For a propeller-driven toy car we need a tyre that a child can stretch over a plastic wheel and that stays on without glue.

The wheel's rim is 51 mm across and 9 mm wide. Round its middle runs a bead 55 mm across and 2 mm wide, with 0.5 mm fillets at its foot. The axle must sit about 30 mm above the floor. On the inner side the car's side rail is 18 mm from the wheel's middle plane.

The load is light, 0.9 N per wheel, on smooth indoor floors. The wheels are not driven, so the tyre only has to roll easily and not slide sideways. It should look like a tyre, with a fine tread. Plan for 40,000 a year.

The axle height fixes the outside at 60 mm. Inside, I mould the tyre 1 mm smaller than the wheel: 50 mm on the rim and 54 mm in a groove for the bead. The 2% stretch keeps it tight, and the groove stops it walking sideways.

To go on, the bore must pass the 55 mm bead, a stretch of 10%. Natural rubber does that easily and springs back. The same stretch lets the tyre come off a one-piece mould core, 8% over the ring that forms the groove, so the core need not split.

It is 10 mm wide, so it covers the rim by 0.5 mm at each side. The tread is 7.8 mm wide with rounded shoulders, and has 120 cross grooves, 0.8 mm wide and 0.4 mm deep. They run out into a small bevel at each edge. At that depth at least 2.6 mm of rubber remains over the bead.

The model, in CadQuery:

```python
"""Tyre."""

import cadquery as cq

TYRE_D, TYRE_WIDTH, TYRE_SHOULDER = 60, 10, 1.5
TREAD_WIDTH, TREAD_RIBS, TREAD_GROOVE, TREAD_DEPTH = 7.8, 120, 0.8, 0.4
RIM_D = 51
BEAD_D, BEAD_WIDTH = 55, 2  # keys the tyre on the rim
TYRE_STRETCH = 1  # the tyre is moulded this much smaller inside than the rim
WHEEL_FILLET = 0.5

outside, side = TYRE_D / 2, TYRE_WIDTH / 2
seat, groove = (RIM_D - TYRE_STRETCH) / 2, (BEAD_D - TYRE_STRETCH) / 2
tyre = (
    cq.Workplane("XZ")
    .moveTo(outside, 0)
    .lineTo(outside, TREAD_WIDTH / 2)
    .lineTo(outside - 1.25 * TREAD_DEPTH, TREAD_WIDTH / 2 + 1.5 * TREAD_DEPTH)
    .tangentArcPoint((outside - TYRE_SHOULDER, side), relative=False)
    .lineTo(seat, side)
    .lineTo(seat, BEAD_WIDTH / 2 + WHEEL_FILLET)
    .lineTo(seat + WHEEL_FILLET, BEAD_WIDTH / 2)
    .lineTo(groove, BEAD_WIDTH / 2)
    .lineTo(groove, 0)
    .mirrorX()
    .revolve(360, (0, 0, 0), (0, 1, 0))
)
notch = (
    cq.Workplane("XY")
    .polyline([
        (-TREAD_DEPTH, 0),
        (TREAD_DEPTH / 2, -0.75 * TREAD_GROOVE),
        (TREAD_DEPTH / 2, 0.75 * TREAD_GROOVE),
    ])
    .close()
    .extrude(TYRE_WIDTH, both=True)
    .val()
)
tread = (
    cq.Workplane("XY")
    .polarArray(outside, 180 / TREAD_RIBS, 360, TREAD_RIBS)
    .eachpoint(lambda loc: notch.moved(loc))
)

result = tyre.cut(tread)
```
